A mains fan unit must carry its electrical ratings where an electrician can read them from inside the cabinet. This part carries that text on the housing's right side wall.

- The wall is flat, light grey ABS. Measured from the cabinet wall's outer face, the usable field runs from 3 mm to 26 mm deep, and 59 mm up and down from the middle.
- Two 6 mm squares, 0.2 mm deep, are sunk in that field. Their centres are 16.5 mm deep and 26.5 mm above and below the middle.
- The housing slides through a cutout with 0.5 mm of play a side, with this part already on it.
- Conditions: -20 to +50 °C, moving air, no load but rubbing during fitting.
- Needed: 60,000 a year.

Rubbing through the cutout decides the thickness. Self-adhesive polyester film 0.15 mm thick leaves 0.35 mm of the 0.5 mm play, and it withstands the temperature range.

The label is 45 x 15 mm. The 15 mm width fits the 23 mm deep field with room for placing error, and the length runs along the wall to give space for lines of text. Corners of 0.5 mm radius are less likely to lift than sharp ones.

It is cut from the roll on a steel-rule die, which needs only a plain outline. The sunk squares decide the length. They start 23.5 mm above and below the middle, and the label, centred 11 mm deep, ends 1 mm short of each, so all of it is glued to flat wall. A 56 mm label would bridge part of both squares, about 45 mm² of its 840 mm², and the adhesive does not hold there. Its two inner corners, 18.5 mm deep and 28 mm from the middle, would lie over the squares, and they are the first to meet the cutout's edge as the housing is pushed in, so they could catch and peel.

The model, in FreeCAD:

```python
"""Rating label.

Origin in the middle of the glued face, which lies 11 mm deep from the cabinet wall's outer face and at the housing's mid height.
x points into the cabinet, y up, z away from the housing's side wall.
"""

import FreeCAD as App
import Part
from FreeCAD import Vector

LABEL_L = 45  # ends 1 mm short of the wall's sunk squares
LABEL_W = 15
LABEL_T = 0.15

label = Part.makeBox(LABEL_W, LABEL_L, LABEL_T, Vector(-LABEL_W / 2, -LABEL_L / 2, 0))
corners = [e for e in label.Edges if e.BoundBox.ZLength > LABEL_T / 2]
label = label.makeFillet(0.5, corners)

result = label
Part.show(result)
```
